We need the skin of a lift-up door, 200 a year. One person opens it by hand to reach the machine's heads.

Datum: the hinge pin's line at mid-width; outward, and up or down. The opening is 2,000 mm wide. The skin covers from 3 mm above the pin to 387 mm below it, with its front 113.5 mm out.

Four hinges, with knuckles 56 mm long, are at ±315 and ±940 mm; each has a leaf to be welded to the skin. Two panes of 936 × 318 mm are bonded inside, centred at ±485 mm, 188 mm down. A grip has M5 threads at 0 and ±250 mm, 368 mm down. At each end a stop stands 30 mm into the opening, 322 to 382 mm down, just behind the front; the door's lower edge must pass it.

Gas-spring arms, welded at both ends, bring 25 N m together. Keep the skin under 10 kg.

The skin is 1,994 mm wide, 3 mm clear at each end. It is one sheet of 2 mm DC01 with two bends: a top that reaches back to the hinges, and a 25 mm lip along the bottom. The top and the lip stiffen the long front, which the windows weaken, and the top gives the spring arms a second edge to weld to.

Each window opening is 900 × 282 mm, so the pane overlaps it by 18 mm all round for bonding. That leaves 70 mm of sheet between the openings. Without them the skin would weigh over 16 kg; with them it is about 8.4 kg.

The lip is notched at both ends to pass the stops, with 3 mm to spare. Four notches in the rear edge, 58 mm long, clear the hinge knuckles. Three 5.5 mm holes take the grip's screws. The door is laser-cut, bent, welded to its arms and hinge leaves, and then powder coated.

The model, in CadQuery:

```python
"""Door skin. The hinge pin's line is at y = -236.5, z = -3; outward is -y, and up is +z."""

import cadquery as cq

WIDTH = 2300
DEPTH = 700
SHEET = 2
ROOF = 1405
PILLAR, RECESS = 150, 25                            # the machine's width beside the opening; the lip's depth
SIDE, FACE = WIDTH / 2, DEPTH / 2
BAY_X, BAY_Y = SIDE - PILLAR, FACE - RECESS
DOOR_Z = 1015
DOOR_GAP = 3
WINDOW_W = 900
WINDOW_H = 282
WINDOW_X = 485
WINDOW_Z = 1214
GRIP_Z = 1034
GRIP_SCREWS = (-250, 0, 250)
HINGE_X = (-940, -315, 315, 940)
HINGE_Y = -236.5

BOTTOM = DOOR_Z - ROOF
INNER, OUTER = SHEET, 2 * SHEET                     # bend radii

# Bent sheet: top flange, front and bottom lip
skin = (
    cq.Workplane("YZ", origin=(DOOR_GAP - BAY_X, 0, 0))
    .moveTo(HINGE_Y + 2, 0)
    .lineTo(-FACE + OUTER, 0)
    .tangentArcPoint((-OUTER, -OUTER))
    .lineTo(-FACE, BOTTOM + OUTER)
    .tangentArcPoint((OUTER, -OUTER))
    .lineTo(-BAY_Y, BOTTOM)
    .lineTo(-BAY_Y, BOTTOM + SHEET)
    .lineTo(-FACE + SHEET + INNER, BOTTOM + SHEET)
    .tangentArcPoint((-INNER, INNER))
    .lineTo(-FACE + SHEET, -SHEET - INNER)
    .tangentArcPoint((INNER, INNER))
    .lineTo(HINGE_Y + 2, -SHEET)
    .close()
    .extrude(2 * (BAY_X - DOOR_GAP))
)

front = cq.Workplane("XZ", origin=(0, -BAY_Y, 0))

windows = (
    front.pushPoints([(x, WINDOW_Z - ROOF) for x in (-WINDOW_X, WINDOW_X)])
    .rect(WINDOW_W, WINDOW_H)
    .extrude(RECESS)
    .edges("|Y")
    .fillet(15)
)
grip_holes = (
    front.pushPoints([(x, GRIP_Z - ROOF) for x in GRIP_SCREWS])
    .circle(5.5 / 2)
    .extrude(RECESS)
)
# the lip passes the bumpers
lip_notches = (
    front.pushPoints([(x, BOTTOM) for x in (-BAY_X, BAY_X)])
    .rect(66, 10)
    .extrude(RECESS)
)
# room for the knuckles
hinge_notches = (
    cq.Workplane("XY")
    .pushPoints([(x, HINGE_Y) for x in HINGE_X])
    .rect(58, 13)
    .extrude(-SHEET)
)

result = skin.cut(windows).cut(grip_holes).cut(lip_notches).cut(hinge_notches)
```
